- Lines up a machine vise with the T-slots of a milling table, so that it needn't be clocked each time.
- Upper neighbour: a keyway in the vise's base, 18 wide and 5 deep, with flat iron above it that can be tapped up to 11 deep.
- Lower neighbour: the table's slot, 18 wide to ISO 299. The key should reach about 5 into it.
- Two keys work together, 200 apart between centres. Users move them to a second keyway at right angles.
- M16 bolts hold the vise down; the key only takes knocks while it is being placed.
- Coolant and chips. Quantity: 2,000 a year.

The same flanks fit both keyway and table slot, so the key is a plain block, 30 × 17.97 × 10. The 0.03 of play lets it drop in. Over 200 mm between the keys, that play, in both keyway and table slot, allows about 0.3 mm per metre of misalignment. Half the height sits in the base and half in the table.

C45 flat bar is strong enough for knocks. Both fitting flanks are milled from one zero, so the width doesn't depend on re-clamping.

Users move the keys, so each is held by one M6 socket screw from below. Its head sits in an 11 mm counterbore, 6.5 deep, below the key's face, so it can't touch the table slot. That leaves 3.5 mm of steel under the head.

The part in FreeCAD (millimetres):

```python
"""Table key, drawn upside down: the face at z = 0 lies against the keyway's floor, and the counterbore opens toward the table."""

import FreeCAD as App
import Part
from FreeCAD import Vector

KEY_L = 30
KEY_W = 18
KEY_H = 10
KEY_SEAT, KEY_PLAY = 3.5, 0.03
M6_CLEAR = 6.6
M6_SINK = 11

width = KEY_W - KEY_PLAY
key = Part.makeBox(KEY_L, width, KEY_H, Vector(-KEY_L / 2, -width / 2, 0))

hole = Part.makeCylinder(M6_CLEAR / 2, KEY_H + 2, Vector(0, 0, -1))
counterbore = Part.makeCylinder(M6_SINK / 2, KEY_H - KEY_SEAT + 1, Vector(0, 0, KEY_SEAT))
key = key.cut(hole.fuse(counterbore))

result = key.removeSplitter()
Part.show(result)
```
